Six pouch cells in a drone battery are joined by a circuit board at their front ends. Something must keep the cells' foil edges off the board's live copper.

- Board: 44 x 45.2 mm, 1.6 mm thick. Datum: its centre line and its lower edge.
- Cells: stacked at 7.3 mm pitch, the first centred 3.65 mm above the lower edge.
- Each cell has two tabs, 10 mm wide and 0.4 mm thick, at 13 mm to either side of the centre line. They stand out 3.9 mm, and must pass this part and the board with at least 1 mm left to solder.
- All twelve tabs go through in one push.
- Up to 25.2 V across the stack, pressure from the cells in a 3 g landing, soldering heat close by.
- Flame class V-0. One per battery, 6,000 a year.

A flat part with twelve slots is quickest cut from sheet with a steel-rule die. Polycarbonate of class V-0 insulates far beyond 25 V, and it is tough enough not to be cut through by a foil edge.

The tabs limit the thickness: 3.9 mm less the board's 1.6 mm and the 1 mm for solder leaves 1.3 mm. A sheet of 0.8 mm leaves 1.5 mm of tab to solder.

The outline is the board's own, so both stand in the same space. The slots are 13 x 2 mm, with 1.5 mm to spare at each end of a tab and 0.8 mm on each face. Soft tabs therefore find their way without being lined up one by one. Between slots above each other 5.3 mm of sheet remains, but the cells' foil edges lie level with the tabs. They bear on the sheet beside the slots, 13 mm in the middle and 2.5 mm at each side.

Across each slot 13 mm of foil edge lies bare, 0.8 mm from the board, where solder that seeps through could reach it. The sheet alone therefore does not keep the edges safe: before it goes on, polyimide tape 16 mm long and 0.06 mm thick, which stands soldering heat, is stuck over the edge on both faces of each tab, 24 strips to a battery. It reaches 1.5 mm past each end of the slot, and laps 0.5 mm onto the tab. In the slot 0.74 mm stays free on each face. Behind the sheet the two strips fold over the edge and take up 0.12 mm, so the tape ends 0.42 mm short of the board, and 1.38 mm of tab is left to solder.

CAD program (build123d, mm):

```python
"""Cell insulator. The origin is the middle of the sheet, 22.6 above its lower edge, with Y up the stack.

PACK_BOTTOM, PACK_FLOOR, PACK_BOARD_Z and CELL_HEIGHTS count from the seam of the drone's hull; the sheet's lower edge is at PACK_FLOOR."""

from build123d import *

PACK_BOTTOM = -32.3
PACK_WALL = 1.3
CELL_SIZE = (44, 136, 7.3)
CELL_TAB = 13
INSULATOR_SLOT = (13, 2)  # tape on the cells covers the foil edge that a slot leaves bare
INSULATOR_T = 0.8
PACK_BOARD_SIZE = (44, 45.2)


def bare_board(size, thickness, holes, radius=2):
    with BuildPart() as part:
        with BuildSketch():
            RectangleRounded(*size, radius)
            for x, y, d in holes:
                with Locations((x, y)):
                    Circle(d / 2, mode=Mode.SUBTRACT)
        extrude(amount=thickness)
    return part.part


PACK_FLOOR = PACK_BOTTOM + PACK_WALL
PACK_BOARD_Z = PACK_FLOOR + PACK_BOARD_SIZE[1] / 2
CELL_HEIGHTS = [PACK_FLOOR + (k + 0.5) * CELL_SIZE[2] for k in range(6)]
TAB_SLOTS = [(way * CELL_TAB, z - PACK_BOARD_Z) for z in CELL_HEIGHTS for way in (1, -1)]
holes = []
slot = INSULATOR_SLOT
thickness = INSULATOR_T

with BuildPart() as part:
    add(bare_board(PACK_BOARD_SIZE, thickness, holes, 1))
    with BuildSketch():
        with Locations(*TAB_SLOTS):
            SlotOverall(*slot)
    extrude(amount=thickness, mode=Mode.SUBTRACT)

result = part.part
```
